A pin rises through a router table so that boards can be pushed against it. Design the piece that fixes the pin's air cylinder to the table and closes the hole around the pin.

Datum: the pin's axis, and the top of the steel table plate, z = 0. The plate is 10 mm thick with a 23 mm hole. The cylinder sits below it. Its M22 x 1.5 nose comes up through the hole to z = 12. The 12 mm rod rests with its tip at z = 21 and rises to z = 61.

On the plate lies a 25 mm laminate board, bored 36.4 mm through and 80.4 mm from the top down to z = 14. Grooves 6 mm wide cross the board and the pocket every 50 mm, both ways, with their floors at z = 19. The machine will skim the board down to z = 22 and the groove floors down to z = 16, and its cutter must never meet metal. Do not clamp the laminate.

A board pushes the tip sideways with 300 N. Expect wood dust. 600 a year.

The piece is a nut, a spacer and a cover in one, all round one axis, so I turn it from 6061-T6 bar. Aluminium is strong enough and does not rust in the table.

A 36 mm boss stands on the steel plate. Its M22 x 1.5 thread is 15 mm deep, so the nose screws in by its full 12 mm and clamps the plate. The 300 N push tips the joint with 300 x 0.061 = 18 N m. About 1 kN of clamping on the boss's 18 mm radius holds that.

An 80 mm flange fills the board's pocket. Its underside is at z = 14.3, 0.3 mm above the laminate, so the boss takes all the clamping. The top is at 21.5, half a millimetre below the deepest skim of the face. It does not clear the grooves: recut to z = 16, a cutter running straight on would go 5.5 mm deep into the flange. A lower flange alone would not cure that: the rod's tip rests at z = 21, and stands in the way of any groove that crosses it. So I ask the writer of the groove program to lift the cutter to z = 22 or higher wherever its centre is within 45 mm of the pin's axis. It then passes 0.5 mm above the flange and 1 mm above the rod.

The rod passes a 12.5 mm bore, which leaves little room for dust. The top also has a turned ring-shaped recess, 2 mm deep.

The piece is round all over and sits down in its pocket, so an ordinary spanner finds no hold and could not tighten it. I therefore drill two holes for a pin spanner in the top, opposite each other on a 66 mm circle. They are 5.5 mm wide, for 5 mm pins, and 4 mm deep, which leaves 3.2 mm of flange under them. The top lies 3.5 mm below the face of the new board, so the spanner's pins must be at least 7 mm long.

The model, in FreeCAD:

```python
"""Stop ring."""

import FreeCAD as App
import Part
from FreeCAD import Vector

GRID_T = 25
SKIM = 3  # the most that the machine takes off the face and the groove floors when it cuts its own table flat; the ring lies below the skimmed face, but not below the groove floors, so the groove cutter must lift over it
PIN_RING_D, PIN_RING_T, PIN_BUSH_D = 80, 11, 36
LEAD_IN = 0.5  # the chamfer on a fit


class RING:
    """The ring's own sizes."""

    top = GRID_T - SKIM - 0.5
    step = GRID_T - PIN_RING_T + 0.3
    bore = 12.5
    thread = 15
    core = 19
    recess = (14, 27, 2)
    spanner = (66, 5.5, 4)  # the circle, width and depth of the two holes for its pins


class PIN_CYLINDER:
    """Stopper cylinder, spring return."""

    nose = (22, 22)


def rod(d, z0, z1, x=0):
    """A round length parallel to the z axis."""
    return Part.makeCylinder(d / 2, z1 - z0, Vector(x, 0, z0))


def make_stop_ring():
    top, step, (inner, outer, deep) = RING.top, RING.step, RING.recess
    lead_in = Part.makeCone(PIN_BUSH_D / 2 - LEAD_IN, PIN_BUSH_D / 2, LEAD_IN)
    part = lead_in.multiFuse([rod(PIN_BUSH_D, LEAD_IN, step), rod(PIN_RING_D, step, top)]).removeSplitter()
    part = part.cut(rod(2 * outer, top - deep, top).cut(rod(2 * inner, top - deep, top)))
    part = part.cut(rod(PIN_CYLINDER.nose[0], 0, RING.thread))
    part = part.cut(rod(PIN_CYLINDER.nose[0] - 1.5, 0, RING.core))
    part = part.cut(rod(RING.bore, 0, top))
    circle, width, depth = RING.spanner
    for x in (-circle / 2, circle / 2):
        part = part.cut(rod(width, top - depth, top, x))
    return part.removeSplitter()


result = make_stop_ring()
Part.show(result)
```
